- Job: join the front deck of a small tracked robot to a side plate, along the inside of their corner.
- Ends: two cross beams stand 158 mm apart, face to face. The piece lies between them. Distances below run from the front beam's rear face.
- Deck: 4 mm thick, lying on top. Its holes for M4 countersunk screws are at 22 and 130 mm, 5 mm in from the side plate.
- Side plate: 3 mm thick, upright. Its 4.5 mm holes are at 42 and 110 mm, 5 mm below the deck.
- Load: the robot's arm puts up to 115 N m into the deck. If the two long edges took it all, each screw in the deck would see up to about 530 N.
- Outdoors, in rain, with electronics under the deck. Every screw goes in with medium thread locker, which also seals its hole.
- 80 a year. The deck must come off and go back on for service.

Two plates meet at a right angle and must unscrew, so I want a square bar with threads in two directions. 10 mm square 6061 puts both rows of holes, 5 mm from the faces, on the bar's middle line and leaves 3 mm beside each M4 thread.

The deck and side holes are at different stations, 20 mm apart at the closest, so they can all run right through without meeting. That makes them plain to drill and tap. It also opens each hole into the hull, where only the thread locker round its screw keeps the rain out, so a screw that has been out must be cleaned and go back with fresh locker. A 12 mm screw through the deck has 8 mm of thread: 530 N over roughly 50 mm² of thread is about 11 MPa.

The bar is sawn to 157 mm, which leaves 0.5 mm at each beam for the saw's tolerance. It needs no milling, only drilling, tapping and anodising against the rain.

CAD program (FreeCAD, mm):

```python
"""Front bar. y runs rearward, and the front beam's rear face lies at y = -316; x and z start at the bar's middle line, with the deck on top."""

import FreeCAD as App
import Part
from FreeCAD import Vector

RIGHT = Vector(1, 0, 0)
UP = Vector(0, 0, 1)

WALL = 3
BAR = 10
NOSE_Y = -329
SEAM_Y = -148
NOSE_BAR_Y = NOSE_Y + WALL + BAR / 2
SEAM_BAR_Y = SEAM_Y - BAR / 2
FRONT_BAR_HOLES, FRONT_BAR_SIDE_HOLES = (-294, -186), (-274, -206)
span = (NOSE_BAR_Y + BAR / 2 + 0.5, SEAM_BAR_Y - BAR / 2 - 0.5)
upright = FRONT_BAR_HOLES
level = FRONT_BAR_SIDE_HOLES

bar = Part.makeBox(BAR, span[1] - span[0], BAR, Vector(-BAR / 2, span[0], -BAR / 2))
holes = [Part.makeCylinder(4 / 2, BAR, Vector(0, y, -BAR / 2), UP) for y in upright]
holes += [Part.makeCylinder(4 / 2, BAR, Vector(-BAR / 2, y, 0), RIGHT) for y in level]

result = bar.cut(holes)
Part.show(result)
```
